Four of these uprights carry a 270 kg painting robot and its 24 kg load above a booth floor, which makes 1,600 a year. Each stands between a 20 mm foot plate on the floor, which has a 24 mm vent hole under the upright's centre, and a top plate whose underside is 495.5 mm above the floor, and horizontal ties of 100 mm square tube are welded to two of its adjacent sides just under the top. Measured from the upright's centre line, the floor anchors stand at (75, −25) and (−25, 75) mm with 24 mm washers and need room for a socket; the robot's 3,000 N m peaks put up to 8 kN along the upright and 3.7 kN sideways at its top, from any direction, and paint mist settles on it.

The load comes from every side as the robot turns, so a closed square section suits better than an angle or channel, and its flat sides let the ties butt on without shaping. I take 100 × 100 × 4 mm S235 tube, sawn square at both ends to 495.5 − 20 = 475.5 mm.

As a cantilever loaded across its corners, it sees 3.7 kN × 475.5 mm × 1.41 / 45,000 mm³ = 55 MPa, against a yield of 235. The 8 kN along it adds 5 MPa.

The anchors limit the width. With 100 mm tube, 75 − 50 − 12 = 13 mm stays free beside the washer. A 120 mm tube would leave 3 mm, less than a 4 mm fillet weld takes. The 4 mm wall takes a fillet weld to the thick plates. The ties are as wide as the upright, so their side walls land on its 8 mm corner radii, where the gap opens from 1 mm inside to 8 mm outside. On the pedestal's outer faces a groove weld fills it in place of a fillet; at the upright's inmost corner the two ties touch edge to edge and shut the gap off, so a fillet weld down that corner joins them to each other. The foot plate's hole vents the tube during welding, so nothing is drilled, and the saw is the only machine needed before welding.

The model, in FreeCAD:

```python
"""Pedestal leg, upright along z on its centre line; z = 0 is its lower end, on the foot plate, 20 mm above the floor."""

import FreeCAD as App
import Part
from FreeCAD import Vector

PEDESTAL = 515
PEDESTAL_PLATE = 20
PEDESTAL_FACED = 19.5
TUBE = 100
TUBE_WALL = 4
TUBE_CORNER = 8
LEG = PEDESTAL - PEDESTAL_PLATE - PEDESTAL_FACED
length = LEG


def rounded_bar(size, radius):
    """Square bar on the z axis, with its upright edges rounded."""
    bar = Part.makeBox(size, size, length, Vector(-size / 2, -size / 2, 0))
    upright = [e for e in bar.Edges if e.BoundBox.ZLength > length / 2]
    return bar.makeFillet(radius, upright)


outside = rounded_bar(TUBE, TUBE_CORNER)
inside = rounded_bar(TUBE - 2 * TUBE_WALL, TUBE_CORNER - TUBE_WALL)

result = outside.cut(inside)
Part.show(result)
```
